Between our rotary table and its 80 mm chuck goes an adapter that centres one on the other. Datum: the table's top face; millimetres.

- Table: recess 20 across, 3 deep, with a through bore below it. T-nuts with M5 threads sit 22 from the axis, their threads from 2.7 to 11.2 down, for cap screws M5 x 16. There are four slots at 90°; the plate should also suit tables with three at 120°.
- Chuck: recess 56 across, 3.5 deep; three M6 x 45 screws on a 67 circle come from the front, with their heads seated 36.5 above the chuck's back face. Inside the recess nothing may stand above its floor.
- A 12 mm bar passes through the middle.

The chuck passes on 10 N m, and 500 N sideways 68 above the table. It should run true without clocking. Coolant. 1,500 a year.

Running true without clocking takes two ground spigots on one axis: 20 mm below and 56 mm above, each with 0.015 mm of play. The lower one is 2.5 mm long and the upper 3 mm, so neither touches the floor of its recess.

The plate is C45 bar, turned and drilled. At 10 mm thick it gives the chuck's M6 screws 8.5 mm of thread. The M5 heads sink 6 mm from the top of the upper spigot, which puts them 1 mm below it and leaves 6.3 mm of thread in the nuts.

Six M5 holes serve both kinds of table: four at 90°, and two more that make three at 120° with the first. The 500 N tips the plate with 34 N m; over its 39 mm edge that is about 870 N, light work for four M5 screws.

The bore is 16 mm. The rim is 80 mm like the chuck, stepped to 79 mm below.

CAD program (FreeCAD, mm):

```python
"""Back plate."""

import FreeCAD as App
import Part
from FreeCAD import Vector
from math import cos, hypot, radians, sin

CLOSE = 0.015
SMALL_EDGE = 0.3
EDGE = 0.5
CENTRE_D = 20
CENTRE_H = 2.5
CHUCK_D = 80
REGISTER_D = 56
SPIGOT_H = 3
BOLT_CIRCLE = 67
BOLT_AT = 90
BOLT_M = 6
PLATE_H, PLATE_STEP, PLATE_STEP_D, PLATE_BORE = 10, 5.3, 79, 16
TNUT_R = 22
PLATE_HOLES, PLATE_HOLE, PLATE_HEAD, PLATE_SINK = (0, 90, 120, 180, 240, 270), 5.5, 9.5, 6  # for four-slot and three-slot tables
TABLE_AT = 4
CHUCK_AT = -113
PLATE_BOLT_AT = CHUCK_AT - TABLE_AT + BOLT_AT


def polar(r, angle):
    return r * cos(radians(angle)), r * sin(radians(angle))


def chamfered(corners):
    """Turns each (x, y, size) among the (x, y) corners into a chamfer."""
    points = []
    for k, (x, y, *size) in enumerate(corners):
        for u, v, *_ in (corners[k - 1], corners[(k + 1) % len(corners)]) if size else ():
            share = size[0] / hypot(u - x, v - y)
            points.append((x + (u - x) * share, y + (v - y) * share))
        if not size:
            points.append((x, y))
    return points


def turned(corners):
    """A solid of revolution about z, from (diameter, z) and (diameter, z, chamfer) corners."""
    points = [Vector(x, 0, z) for x, z in chamfered([(d / 2, *rest) for d, *rest in corners])]
    profile = Part.Face(Part.makePolygon(points + points[:1]))
    return profile.revolve(Vector(0, 0, 0), Vector(0, 0, 1), 360)


top = PLATE_H + SPIGOT_H
part = turned([(PLATE_BORE, -CENTRE_H), (CENTRE_D - CLOSE, -CENTRE_H, SMALL_EDGE), (CENTRE_D - CLOSE, 0), (PLATE_STEP_D, 0, EDGE),
               (PLATE_STEP_D, PLATE_STEP - EDGE), (CHUCK_D, PLATE_STEP), (CHUCK_D, PLATE_H, EDGE),
               (REGISTER_D - CLOSE, PLATE_H), (REGISTER_D - CLOSE, top, EDGE), (PLATE_BORE, top)])
for a in PLATE_HOLES:
    x, y = polar(TNUT_R, a)
    part = part.cut(Part.makeCylinder(PLATE_HOLE / 2, top + CENTRE_H, Vector(x, y, -CENTRE_H)))
    part = part.cut(Part.makeCylinder(PLATE_HEAD / 2, PLATE_SINK, Vector(x, y, top - PLATE_SINK)))
for k in range(3):
    x, y = polar(BOLT_CIRCLE / 2, PLATE_BOLT_AT + k * 120)
    part = part.cut(Part.makeCylinder(BOLT_M / 2, top + CENTRE_H, Vector(x, y, -CENTRE_H)))

result = part
Part.show(result)
```
